A lifting deck for 8 t needs a long girder on each side of its central opening.
- Datum: the deck's middle, and the underside of its 8 mm top plate.
- The girder runs along a line 290 mm from the middle. On that line the top plate's edge and the removable covers meet, and both must lie on it.
- It ends at two cross girders, whose faces are 1,200 mm each way from the middle.
- Lowered, the deck lands on rests 500 mm each way from the middle, with their tops 150 mm below the datum.
- Worst load: 66 kN, spread over the middle 1,200 mm.
- The deck is welded and painted, and works indoors.
- 80 a year.

The rests fix the depth at 150 mm, so width and wall must carry the load. Over 2,400 mm the moment is 66 kN x (2.4/4 - 1.2/8) m = 29.7 kNm. A rectangular tube of 150 x 100 x 6 mm in S355 sees about 262 MPa, counting neither the top plate nor the stiffness of the welded ends. With a 4 mm wall it would be some 370 MPa, over the yield point.

The 100 mm width gives the top plate and the covers about 50 mm each to lie on. A closed tube also resists the twist when only one side is loaded.

It is stock tube, sawn square to 2,400 mm, so it costs one cut at each end. A 6 mm hole in the underside lets hot air out while the ends are welded shut.

The part in FreeCAD (millimetres):

```python
"""Mid girder. x runs along it and z up. The origin is the middle of the tube, 290 mm to the side of the deck's middle and 75 mm below the underside of the top plate."""

import FreeCAD as App
import Part
from FreeCAD import Vector

RIB_W = 100
GIRDER_H = 150
GIRDER_TUBE = (6, 9)
LIFT_X = 1250


def rounded_bar(length, width, height, radius):
    bar = Part.makeBox(length, width, height, Vector(-length / 2, -width / 2, -height / 2))
    return bar.makeFillet(radius, [e for e in bar.Edges if abs(e.Length - length) < 0.001])


length = 2 * LIFT_X - RIB_W
wall, radius = GIRDER_TUBE
height = GIRDER_H

rib = rounded_bar(length, RIB_W, height, radius)
rib = rib.cut(rounded_bar(length, RIB_W - 2 * wall, height - 2 * wall, radius - wall))
rib = rib.cut(Part.makeCylinder(6 / 2, height, Vector(0, 0, -height)))  # M6

result = rib
Part.show(result)
```
